Link a gearbox shaft to a push-on wheel so that the wheel comes off with one screw while the link stays on the shaft.

All distances run outward from the gearbox's mounting face.
- Shaft: 6 mm, ending at 20.5 mm, with a flat from 8.5 mm to the end (5.5 mm over the flat). A retaining clip occupies the shaft up to 7.4 mm.
- Wheel: its hub seats at 26 mm and has a hexagon socket, 12.05 mm across flats, that reaches 5.5 mm back towards the gearbox. An M4 screw enters 5 mm past the seat, on the axis.
- Between 8 and 20 mm from the face, a space 40 mm in diameter is free.

The wheel carries 24 N in a plane at 24.5 mm, and takes 0.44 N m with frequent reversals. Technicians remove wheels often. Indoor use. Quantity: 6,000 a year.

Starting at 8 mm, just clear of the clip, and ending at the wheel's seat makes the part 18 mm long. Hexagon bar 12 mm across flats supplies the wheel drive directly, so only the rest needs turning. Free-cutting brass machines quickly and takes clean threads; nickel plating protects it in handling.

The outer 6 mm stays hexagonal. That is 0.5 mm more than the socket's depth, so the hub seats on the end face and not on the step. Chamfered corners guide the wheel on.

Inside, a 6 mm bore runs 12.6 mm deep for 12.5 mm of shaft. A 5.8 mm pilot goes 0.5 mm further. The remaining 4.9 mm is tapped M4 for the wheel screw, whose tip stops 0.5 mm short of the shaft.

An M3 cross hole, 5.5 mm from the inner end, puts a screw on the shaft's flat, so the drive doesn't depend on friction alone. The inner part is turned to 11.8 mm and has a straight knurl over 10.5 mm.

The part in CadQuery (millimetres):

```python
"""Coupling. z runs outward from its inner end, which lies 8 mm from the gearbox's mounting face."""

from math import cos, radians
import cadquery as cq

LEAD_IN = 0.3
SHAFT_D = 6
COUPLING_AF = 12
COUPLING_L = 18
COUPLING_D, COUPLING_ROUND = 11.8, 12
KNURL_TEETH, KNURL_DEPTH, KNURL_L = 24, 0.3, 10.5
COUPLING_BORE, COUPLING_DRILL, COUPLING_SCREW_Z, COUPLING_CHAMFER = 12.6, 5.8, 5.5, 1.2


def turned(points):
    """A half section (radius, z) to revolve about z."""
    return cq.Workplane("XZ").polyline(points).close()


body, corner = COUPLING_D / 2, COUPLING_AF / cos(radians(30)) / 2 + 0.1
hexagon = cq.Workplane("XY").polygon(6, COUPLING_AF / cos(radians(30))).extrude(COUPLING_L)
# straight knurl
knurl = (
    cq.Workplane("XY")
    .polarArray(body, 0, 360, KNURL_TEETH)
    .polygon(4, 2 * KNURL_DEPTH)
    .extrude(KNURL_L)
)
screw = cq.Workplane("XZ", origin=(0, 0, COUPLING_SCREW_Z)).circle(3 / 2).extrude(-COUPLING_AF)

coupling = (
    turned([(0, 0), (body - LEAD_IN, 0), (body, LEAD_IN), (body, COUPLING_ROUND), (corner, COUPLING_ROUND),
            (corner, COUPLING_L - COUPLING_CHAMFER), (corner - COUPLING_CHAMFER, COUPLING_L), (0, COUPLING_L)])
    .revolve(360, (0, 0, 0), (0, 1, 0))
    .intersect(hexagon)
    .cut(knurl)
    .faces("<Z").workplane(origin=(0, 0, 0))
    .cskHole(SHAFT_D, SHAFT_D + 2 * LEAD_IN, 90, COUPLING_BORE)
    .faces("<Z").workplane(origin=(0, 0, 0))
    .hole(COUPLING_DRILL, COUPLING_BORE + 0.5)
    .faces(">Z").workplane(origin=(0, 0, COUPLING_L))
    .cskHole(4, 4 + 2 * LEAD_IN, 90)
    .cut(screw)
)

result = coupling
```
